Tip of a laser welding head: it leads beam and shielding gas to the seam, and serves as the electrode with which the head senses its distance from the work.

Datum: lower face of the ceramic ring that holds it, on the beam's axis.
- Ring: M12 × 1 thread, 9 mm deep, with an electrical contact inside.
- The tip's end must lie 59 mm below the datum.
- The beam narrows toward a focus 65 mm below, by 0.05 mm in radius per mm. The operator can shift that focus 7 mm up or down.
- Gas: 20 l/min of argon, as a calm stream.
- Corner seams: no more than 12 mm across at the tip.

Spatter and reflected laser light strike it all day. It is changed by hand, and the ceramic must not be overstressed. 300 a year with new heads.

Copper suits every duty here: it reflects most stray laser light, carries heat away from the tip, gives spatter little hold and conducts the sensing signal. The piece is turned from bar and parted off.

The bore follows the beam in three drilled steps: 8.5, 6 and 5 mm. With the focus at its lowest, the beam at the upper end is 2 × 0.05 × 79.5 = 8 mm wide, so 0.25 mm remains on each side. That is the tightest place. At the 5 mm outlet, 20 l/min leaves at about 17 m/s.

Outside, the body tapers to 9 mm at the tip for corner seams, with a rounded edge. A 22 mm shoulder sits flat on the ceramic and sets the tip's distance. The M12 × 1 thread is 5.5 mm long, beyond a 2 mm relief. At that relief the wall is just under 1 mm, so the nozzle is tightened by hand only.

The part in CadQuery (millimetres):

```python
"""Nozzle, tip down on the beam's axis. The datum, the ceramic ring's lower face, is z = -238."""

import cadquery as cq

LEAD = 0.5  # lead-in chamfer

NOZZLE_TIP = -297
NOZZLE_PROFILE = [(2.5, NOZZLE_TIP), (4.5, NOZZLE_TIP), (8, -252), (11, -243), (11, -238 - LEAD), (11 - LEAD, -238), (5.2, -238), (5.2, -236), (6, -236),
                  (6, -230.5 - 0.7), (6 - 0.7, -230.5), (4.25, -230.5), (4.25, -258), (3, -258.5), (3, -286), (2.5, -286.2)]

result = (
    cq.Workplane("XZ")
    .polyline(NOZZLE_PROFILE)
    .close()
    .revolve(360, (0, 0), (0, 1))
    .faces("<Z")
    .edges(cq.selectors.RadiusNthSelector(-1))
    .fillet(1)
)
```
